We need a part that keeps the front lens in a projection barrel. The lens is 24.9 mm in diameter, weighs 10 g, and must stay fully open over its clear 21.5 mm. Behind it stand a spacer sleeve, a second lens and the barrel's shoulder, so the part holds the whole stack, about 30 g.

From the barrel's mouth, an M27×1 inside thread runs 7 mm in and ends level with the lens's outer face. The barrel is aluminium. The part must not stand out of the mouth. It is fitted and removed from the front with a ring spanner, perhaps twice in the machine's life, and must press evenly on the glass.

The lens sees strong light, so reflections from this part would show on the screen. Take 5 N as the load in transport shocks. Six barrels a machine make 1200 parts a year.

A threaded ring presses evenly all round and can be taken out again, which glue would not allow. It is 5 mm high, so it has about four full turns of the M27×1 thread between its chamfers and ends 2 mm inside the mouth.

The opening is 21.5 mm, exactly the lens's clear diameter. The ring then bears on the glass from there out to its edge, a land (24.9 − 21.5)/2 = 1.7 mm wide, and covers nothing that is used.

A slot 2.5 mm wide and 1.2 mm deep across the outer face takes the spanner. Both ends of the thread are chamfered 0.5 mm so that it starts easily.

I make it of 6061, like the barrel, so both expand alike and the thread keeps its fit as the lamp warms them. It is threaded on the tube, parted off, faced, slotted and anodised black against reflections.

The model, in CadQuery:

```python
"""Lens retainer, from its slotted outer face, 2 mm inside the barrel's mouth; z points in to the lens."""

import cadquery as cq

RING_H = 5
RING_SLOT = (2.5, 1.2)
RETAINER_THREAD = 27

thread = RETAINER_THREAD
height = RING_H

outside, inside = thread / 2, thread / 2 - 2.75

ring_slot = cq.Workplane("XY").box(
    thread + 2, RING_SLOT[0], RING_SLOT[1], centered=(True, True, False)
)

result = (
    cq.Workplane("XY")
    .circle(outside)
    .extrude(height)
    .edges("%CIRCLE")
    .chamfer(0.5)
    .faces(">Z")
    .workplane()
    .hole(2 * inside)
    .cut(ring_slot)
)
```
